- Rear bearing for a 30 mm stainless ball, by which a cable tows an underwater body. It also limits the body's roll to 45° either way.
- All positions are from the ball's centre. A nut with a 36 mm bore surrounds the cup. The front bearing starts 4 mm ahead. The aluminium tube's end face is 16 mm behind; the tube has a 25 mm bore and an 8 mm slot through its lower wall.
- An M3 cap screw stands in the top of the ball, leaning 13° aft. Its head is 5.5 mm across and reaches a radius of 17.6 mm.
- The ball also pitches and yaws 12°, or 14° under overload.
- A cable connector 20 mm across must pass through during fitting.
- Worst load: about 4.1 kN downward from the ball at recovery.
- Always in seawater; steel may not rub on aluminium.

Acetal runs wet against stainless steel without grease and keeps the ball off the aluminium. The cup is turned to 35.9 mm, a sliding fit in the nut, with a 30.1 mm spherical seat. Seen from above, the half of it under the ball covers about 295 mm², without the straight rim ahead of the centre, which doesn't bear. So 4.1 kN presses it with 14 MPa, about a fifth of acetal's yield stress.

The 21 mm bore lets the connector through and still leaves seat behind the ball. The front rim ends 3.5 mm ahead of the centre, 0.5 mm short of the front bearing.

Roll is stopped by a milled notch of a quarter turn at the top. Its sides are set back by the screw head's radius, 2.75 mm, so the head touches at 45° exactly. The notch is open to the front, so ball and screw go straight in, and 10.8 mm deep behind the centre, which clears the leaning head at 14° of pitch. A 7.9 mm tab lies in the tube's slot and keeps the cup from turning.

The part in CadQuery (millimetres):

```python
"""Ball cup. The seat behind the ball. Its tab lies in the tow tube's slot, and its notch of a quarter turn, open to the front, stops the roll on plastic."""

import math
import cadquery as cq

ROLL = 45
BALL_D = 30
BALL_PLAY = 0.1
BALL_SEAT_D = 36
FIT_PLAY = 0.1
CUP_RIM = 3.5
CUP_BORE = 21
CUP_TAB_L = 5
STOP_NOTCH_TO = 10.8
TOW_FACE = 16
TOW_SLOT_W = 8
METRIC = {3: (0.5, 3.4, 5.5, 2.5, 5.7, 2, 5.5), 4: (0.7, 4.5, 7, 3, 7.6, 2.5, 7), 5: (0.8, 5.5, 8.5, 4, 9.5, 3, 8),
          6: (1, 6.6, 10, 5, 10.5, 4, 10), 8: (1.25, 9, 13, 6, 14, 5, 13)}
EDGE_BREAK = 0.5


def on_circle(radius, x):
    return x, math.sqrt(radius ** 2 - x ** 2)


def round_bar(d, start, end):
    return cq.Workplane("XY", origin=(0, 0, start)).circle(d / 2).extrude(end - start)


SEAT_BALL = (BALL_D + BALL_PLAY) / 2
STOP_R = METRIC[3][2] / 2
SEAT_D = BALL_SEAT_D - FIT_PLAY
CUP_TAB_W = TOW_SLOT_W - FIT_PLAY

tab = round_bar(SEAT_D, TOW_FACE, TOW_FACE + CUP_TAB_L).intersect(
    cq.Workplane("XY", origin=(0, -SEAT_D, 0))
    .box(CUP_TAB_W, SEAT_D, TOW_FACE + CUP_TAB_L, centered=(True, False, False))
)

heel = on_circle(SEAT_BALL, CUP_BORE / 2)
hollow = (
    cq.Workplane("XZ")
    .moveTo(0, -CUP_RIM)
    .lineTo(SEAT_BALL, -CUP_RIM)
    .lineTo(SEAT_BALL, 0)
    .tangentArcPoint(heel, relative=False)
    .lineTo(CUP_BORE / 2, TOW_FACE + CUP_TAB_L)
    .lineTo(0, TOW_FACE + CUP_TAB_L)
    .close()
    .revolve(360, (0, 0, 0), (0, 1, 0))
)

notch = (
    cq.Workplane("XY", origin=(-STOP_R, -STOP_R, STOP_NOTCH_TO - SEAT_D))
    .box(SEAT_D, SEAT_D, SEAT_D, centered=False)
    .rotate((0, 0, 0), (0, 0, 1), 90 - ROLL)
)

cup = (
    round_bar(SEAT_D, -CUP_RIM, TOW_FACE)
    .union(tab)
    .cut(hollow)
    .faces("<Z").edges().chamfer(EDGE_BREAK)
    .cut(notch)
)

result = cup
```
